- Fixes one side of a control cabinet to the front wall of a mineral hopper on a moving wagon.
- Datum: the cabinet's underside.
- Cabinet: 600 mm high, 190 mm deep, about 50 kg, shared by two of these parts. Its back is 2 mm sheet.
- Bolts: two M8 × 12, put in from inside the cabinet, at heights 40 and 560 mm on one upright line.
- Hopper wall: 4 mm steel, upright and flat, weldable. It must not be pierced, since minerals lie behind it.
- The cabinet's back may stand up to 20 mm from the wall.
- Gentle starts and stops; damp, dusty air.
- 300 a year, two to a wagon.

With no holes allowed in the hopper, the threads have to stand in front of its wall. The M8 × 12 bolts reach 10 mm beyond the cabinet's back. A 12 mm bar takes all of that as thread and keeps the tips 2 mm short of the wall.

One upright strip of S235, 40 × 570 mm, carries both threads at their right distance, so only one piece has to be lined up and welded instead of two loose blocks. It also stiffens the 4 mm wall behind the cabinet. The strip stops 15 mm short of the cabinet at top and bottom, out of sight.

Its share of the load is 25 kg about 107 mm from the wall: 26 Nm, or 50 N of pull on the upper bolt. That decides nothing. It is cut by laser, tapped, welded on and painted, with the threads masked.

CAD program (CadQuery, mm):

```python
"""Cabinet rail."""

import cadquery as cq

WAGON_CASE = (600, 190, 600)
WAGON_CASE_BOLTS = [(x, z) for x in (-260, 260) for z in (40, 560)]
CASE_RAIL_T = 12

result = (
    cq.Workplane("XY")
    .box(40, WAGON_CASE[2] - 30, CASE_RAIL_T, centered=(True, True, False))
    .edges("|Z")
    .fillet(4)
    .translate((0, WAGON_CASE[2] / 2, 0))
    .faces(">Z")
    .workplane(origin=(0, 0, CASE_RAIL_T))
    .pushPoints([(0, z) for x, z in WAGON_CASE_BOLTS if x > 0])
    .hole(8)
)
```
